A winch trolley grips a parapet between fixed outer rollers and adjustable inner ones. This part carries the inner rollers along the trolley's arm.

- The arm is a painted square tube, 50 × 50 mm outside with 6 mm corners. The part slides on it by hand and may not turn round it.
- Stops on the arm stand 227 mm apart; at least 100 mm of travel is needed between them.
- A leg, 50 mm square, is welded centrally under the part.
- Measured down from the arm's axis, the rollers push the leg with up to 1.2 kN at 252 mm, along the arm. A hand screw holds against this at 80 mm.
- Outdoors, in rain and grit.
- 50 a year.

The part needs a square hole a little larger than 50 mm, and a stock tube already has one. A 60 × 60 × 4 mm tube in S235 is 52 mm inside, which leaves 1 mm on each side before paint. That is enough for grit and coating only if the weld seam inside the tube is ground flush, because its bead can stand 1 mm high and fill the gap on that side. Mill tolerances on both tubes can narrow the gap too, so each sawn piece is tried on a bare length of the arm's tube before welding, and needs at least 1 mm of play in all, both across and up and down. The square shape stops it turning. Its inner corners have a 4 mm radius, so they stay clear of the arm's 6 mm corners.

Length is a compromise between travel and tilting. At 120 mm it leaves 227 − 120 = 107 mm of travel. The tilting moment is 1.2 kN × 172 mm = 206 N m, so the ends press on the arm with about 206 / 0.12 = 1.7 kN. A shorter piece would press harder and rock more.

The tube is sawn to length and has no holes. Mild steel welds directly to the leg. Powder coat protects it outdoors.

The part in build123d (millimetres):

```python
"""Slider."""

from build123d import *

WALL = 3
CORNER = 2
SLIDER, SLIDER_WALL, SLIDER_R, SLIDER_L = 60, 4, 8, 120


def tube_section(plane, w, h, wall=WALL, r=CORNER):
    with BuildSketch(plane) as section:
        RectangleRounded(w, h, r)
        if r > wall:
            RectangleRounded(w - 2 * wall, h - 2 * wall, r - wall, mode=Mode.SUBTRACT)
        else:
            Rectangle(w - 2 * wall, h - 2 * wall, mode=Mode.SUBTRACT)
    return section.sketch


with BuildPart() as slider:
    extrude(tube_section(Plane.XZ, SLIDER, SLIDER, SLIDER_WALL, SLIDER_R), amount=SLIDER_L / 2, both=True)

result = slider.part
```
